The motors at a robot's elbow sit in a plastic shroud that is open on its left side. This part closes most of that side; a separate apron closes the lower front, and cables pass between the two.

Sizes in mm from the elbow axis, x forward and z up. All lies against the plane of the shroud's rim.

- Rim corners, about: (436, 326), (364, 398), (-207, 408), (-300, 178), (-254, 98), (-261, -45), (-128, -120). From the last it runs under the joint to the apron, on a radius of 176 mm about the elbow axis.
- A 286 mm joint case turns about the elbow axis, beginning only 2 mm outside this plane.
- Elbow casting in the way: from x 131 forward up to z 238, and from x 176 above that.
- Cables need the space in front of x 174, below z 300.
- M5 threads: casting at (108, 158) and (108, 204); two shroud cleats at (-143, 379) and (27, 376).
- Rides on the forearm: keep it light. Clean room. 150 yearly.

It carries little but itself and hangs on a moving forearm, so it is a flat 2 mm sheet of aluminium 5052, laser-cut and painted white. With the rim in one plane, no bend is needed.

The outer edge follows the rim's corners, with most of them rounded to 22 mm, so the shroud and sheet close on each other all round the rear and top.

Round the joint it has a 322 mm cut-out. That leaves 18 mm to the turning case, enough that a flexing sheet cannot rub on it and make dust. Below and in front the cut-out runs open. In front the apron takes over. Under the joint neither sheet closes the side: this one ends at x -69, its last edge up to 8 mm inside the rim's arc, and from there to the apron about 30 mm stays open between the case and the shroud's wall.

The front edge steps round the casting: it stays at x 128 up to z 242, goes forward to x 174, and from z 300 runs out to the shroud's nose. Under that last edge lies the way for the cables.

Four 5.5 mm holes hold it: two on the casting, and two for the cleats, which are fitted to the sheet first and later take the shroud's roof.

CAD program (CadQuery, mm):

```python
"""Shroud back."""

import math
import cadquery as cq

ELBOW_TOP = 238
SHROUD_RIM = 66
SHROUD_NOSE = 436
ROOF = (89, 326, 379, 404)
CLEARANCE = {5: 5.5}
J3_CASE = 286

BACK_SHEET, BACK_SEAM = 2, 300  # the sheets that shut the shroud's left side part just over the harnesses


def on_roof(x, z):
    """A point in x and z, turned with the roof about the y axis."""
    tilt = math.radians(90 - ROOF[0])
    return x * math.cos(tilt) + z * math.sin(tilt), z * math.cos(tilt) - x * math.sin(tilt)


BACK_SCREWS = [(108, z) for z in (158, 204)]
CLEAT_SCREWS = [on_roof(x, ROOF[3] - 28) for x in (-150, 20)]

# corners (x, z, radius)
edge = [
    (128, 90, 0),
    (128, ELBOW_TOP + 4, 4),
    (174, ELBOW_TOP + 4, 6),
    (174, BACK_SEAM, 4),
    (SHROUD_NOSE, BACK_SEAM, 2),
    (SHROUD_NOSE, 326, 22),
    (364, 398, 22),
    (-207, 407, 22),
    (-299, 178, 22),
    (-254, 98, 0),
    (-261, -45, 22),
    (-66, -156, 22),
    (0, 0, 0),
]

sheet = (
    cq.Workplane("XZ", origin=(0, SHROUD_RIM + BACK_SHEET, 0))
    .polyline([(x, z) for x, z, _ in edge])
    .close()
    .extrude(BACK_SHEET)
)
for x, z, radius in edge:
    if radius:
        corner = cq.selectors.NearestToPointSelector((x, SHROUD_RIM + BACK_SHEET / 2, z))
        sheet = sheet.edges("|Y").edges(corner).fillet(radius)

result = (
    sheet
    .pushPoints([(0, 0)])
    .circle((J3_CASE + 36) / 2)
    .cutBlind(BACK_SHEET)
    .pushPoints(BACK_SCREWS + CLEAT_SCREWS)
    .circle(CLEARANCE[5] / 2)
    .cutBlind(BACK_SHEET)
)
```
